The antennas of a survey vehicle need a streamlined stand on its tail, which floods and drains freely. Eight a year, 6 knots, 30 bar.

Count distances aft from the front fixing and heights from the hull's axis. Antenna seats must be at least 313 mm up.
- Fixings: M6 nuts in the skin at 0 and 122 mm, square to it. The skin there is 231 and 212 mm up and leans aft by 6 and 10 degrees. Sleeves 8 mm across and 11 mm long, bonded into the mast, stand on the nuts and take the screws' clamping force.
- Four M12 antenna studs at -29, 50, 107 and 183 mm; the widest antenna is 58 mm across.
- Under the last one hangs a beacon 44 mm across and 100 mm long.
- A radio box, 60 x 44 x 30 mm, hangs inside over the cable hole at 78 mm, on two M6 screws 28 mm apart.
- The tail's 6 mm air vent opens through the skin into the mast at -20 mm.

The widest antenna sets the width at 64 mm. With 4 mm walls that leaves 56 mm inside, enough for beacon and radio. The top is flat, 300 mm long and 332 mm above the axis. An elliptic, raked front and a round back keep the drag low. Even as a blunt block, 64 x 112 mm at 4.9 kPa would feel only 35 N.

The foot must follow a curved tail, and the inside needs pillars and a radio seat. Printed PA12 gives all of that in one piece without tooling.

The roof is 8 mm thick under the antenna studs. Two 18 mm pillars run down to the fixings. Each has an 11 mm well from the roof for the screw and an 8.2 mm hole for its sleeve, which stands 0.3 mm proud, so the plastic carries none of the preload. The bond between sleeve and pillar holds the mast down; if it fails, the mast is 0.3 mm loose but stays under the screw heads.

A cross block holds two threaded inserts for the radio. Two 6 mm vents in the roof let the air out as the mast floods.

The block at the rear fixing spans the inside and stands 15 mm above the skin. With a closed back wall, the room behind it would keep about 0.13 litre of water when level. So the back wall has a notch 10 mm wide and 6 mm high at the foot, which is the lowest point. The rooms ahead of the block drain through the cable hole and the tail's air vent, all but a few millilitres.

The part in CadQuery (millimetres):

```python
"""Mast. x runs forward, with the front fixing at x = -1050; z is the height above the hull's axis."""

from math import asin, cos, degrees, radians, sin, tan
import cadquery as cq

HULL_R, SKIN = 232.5, 4
CONE_END = -1530
TAIL_START, TAIL_ARCS = -1022, [(250, 8), (3800, 20)]
CONE_PLAY = 0.25  # the tail's skin lies so far outside the hull's radius
CLEARANCE = {3: 3.4, 4: 4.5, 5: 5.5, 6: 6.6, 8: 9, 10: 11, 12: 12.5}
CAP_HEAD = {3: (5.5, 2.5), 4: (7, 3), 5: (8.5, 4), 6: (10, 5), 8: (13, 6), 10: (16, 8)}  # ISO 4762: across, key
SLIP = 0.05  # between the nut's body and the skin
LIMITER_HOLE = 8.2
LIMITER_PROUD = 0.3
MAST_W, MAST_TOP, MAST_BACK, MAST_FRONT, MAST_RAKE, MAST_FOOT = 64, 332, -1282, -982, 16, 170
MAST_WALL, MAST_ROOF, MAST_NOSE, MAST_BOSS_X, MAST_CABLE_X = 4, 8, 60, (-1050, -1172), -1128
MAST_PILLAR_D = 18
MAST_SLEEVE_L = 11
RADIO_TOP = 286
RADIO_BOLTS = [(0, -14), (0, 14)]
INSERT_D, INSERT_DEPTH = 7, 16
VENT_D = 6
MAST_VENTS = (-1078, MAST_CABLE_X)
MAST_DRAIN = (10, 6)  # a notch at the back wall's foot: width, height above the skin
MAST_UNITS = {  # name: (x, [(across, top), ...])
    "Satellite antenna": (-1233, [(58, 363)]), "Short whip": (-1157, [(20, 385), (13, 396), (8, 455)]),
    "Long whip": (-1100, [(18, 441), (8, 615)]), "Strobe": (-1021, [(28, 354)])}


def arcs_of(arcs, r):
    """Tangent arcs that leave the cylinder: (centre along, centre radius, radius, first slope, last slope)."""
    s, first, out = 0, 0, []
    for radius, last in arcs:
        cs, cr = s - radius * sin(radians(first)), r - radius * cos(radians(first))
        out.append((cs, cr, radius, first, last))
        s, r, first = cs + radius * sin(radians(last)), cr + radius * cos(radians(last)), last
    return out


TAIL = arcs_of(TAIL_ARCS, HULL_R + CONE_PLAY)


def surface(x):
    """Radius and slope of the tail at x."""
    s = max(TAIL_START - x, 0)
    cs, cr, radius, *_ = next((a for a in TAIL if s <= a[0] + a[2] * sin(radians(a[4]))), TAIL[-1])
    slope = asin(min((s - cs) / radius, 1))
    return cr + radius * cos(slope), -degrees(slope)


def on_tail(x):
    """The plane on top of the tail at x, facing out."""
    r, slope = surface(x)
    return cq.Plane(cq.Location(cq.Vector(x, 0, r), cq.Vector(0, 1, 0), slope))


def hull_body():
    """The hull and its tail, down to the axis."""
    r = HULL_R + CONE_PLAY
    end_slope = -surface(CONE_END)[1]
    profile = cq.Workplane("XY").moveTo(0, 0).lineTo(0, r).lineTo(TAIL_START, r)
    for cs, cr, radius, first, last in TAIL:
        last = min(last, end_slope)
        middle, end = ((TAIL_START - cs - radius * sin(radians(t)), cr + radius * cos(radians(t)))
                       for t in ((first + last) / 2, last))
        profile = profile.threePointArc(middle, end)
    return profile.lineTo(CONE_END, 0).close().revolve(360, (0, 0, 0), (1, 0, 0))


MAST_SEATS = [on_tail(x) for x in MAST_BOSS_X]
CLINCH_NUT = (8.7, 0.9, 11, 4)  # M6: shank and body, across and long
MAST_SCREW_SEAT = MAST_SLEEVE_L + CLINCH_NUT[1] - SKIN - SLIP  # the sleeve stands on the nut, and locates the mast


def mast_section(z, inset):
    """Round at the back, with straight flanks and an elliptic, raked nose."""
    half, back = MAST_W / 2 - inset, MAST_BACK + MAST_W / 2
    front = MAST_FRONT + (MAST_TOP - z) * tan(radians(MAST_RAKE)) - MAST_NOSE
    return (
        cq.Workplane("XY", origin=(0, 0, z))
        .moveTo(front, -half)
        .ellipseArc(MAST_NOSE - inset, half, -90, 90)
        .lineTo(back, half)
        .threePointArc((back - half, 0), (back, -half))
        .close()
        .val()
    )


def mast_loft(z0, z1, inset):
    return cq.Workplane(obj=cq.Solid.makeLoft([mast_section(z, inset) for z in (z0, z1)], True))


mast = mast_loft(MAST_FOOT, MAST_TOP, 0).faces(">Z").edges().fillet(3)
mast = mast.cut(mast_loft(MAST_FOOT - 1, MAST_TOP - MAST_ROOF, MAST_WALL))

# pillars and cross walls at the fixings
for seat in MAST_SEATS:
    mast = mast.union(cq.Workplane(seat).box(MAST_PILLAR_D, MAST_W - MAST_WALL, 30))
    mast = mast.union(cq.Workplane(seat).circle(MAST_PILLAR_D / 2).extrude(MAST_TOP - MAST_FOOT))

# the radio's bridge
mast = mast.union(
    cq.Workplane("XY", origin=(MAST_CABLE_X, 0, RADIO_TOP))
    .box(MAST_PILLAR_D, MAST_W - MAST_WALL, 16, centered=(True, True, False))
)

# trim the pillars to the roof, and the foot to the hull
mast = mast.cut(
    cq.Workplane("XY", origin=(MAST_CABLE_X, 0, MAST_TOP))
    .box(500, 2 * MAST_W, MAST_FOOT, centered=(True, True, False))
)
mast = mast.cut(hull_body())

# drains the room behind the rear fixing
mast = mast.cut(cq.Workplane(on_tail(MAST_BACK)).box(4 * MAST_WALL, MAST_DRAIN[0], 2 * MAST_DRAIN[1]))

# screws
for seat in MAST_SEATS:
    mast = mast.cut(
        cq.Workplane(seat).workplane(offset=-1).circle(LIMITER_HOLE / 2).extrude(MAST_TOP - MAST_FOOT)
    )
    mast = mast.cut(
        cq.Workplane(seat)
        .workplane(offset=MAST_SCREW_SEAT - LIMITER_PROUD)
        .circle((CAP_HEAD[6][0] + 1) / 2)
        .extrude(MAST_TOP - MAST_FOOT)
    )

# inserts
mast = mast.cut(
    cq.Workplane("XY", origin=(MAST_CABLE_X, 0, RADIO_TOP - 1))
    .pushPoints(RADIO_BOLTS)
    .circle(INSERT_D / 2)
    .extrude(INSERT_DEPTH + 2)
)

# studs and vents
for places, d in (([x for x, _ in MAST_UNITS.values()], CLEARANCE[12]), (MAST_VENTS, VENT_D)):
    mast = mast.cut(
        cq.Workplane("XY", origin=(0, 0, MAST_TOP + 1))
        .pushPoints([(x, 0) for x in places])
        .circle(d / 2)
        .extrude(-MAST_ROOF - 2)
    )

result = mast
```
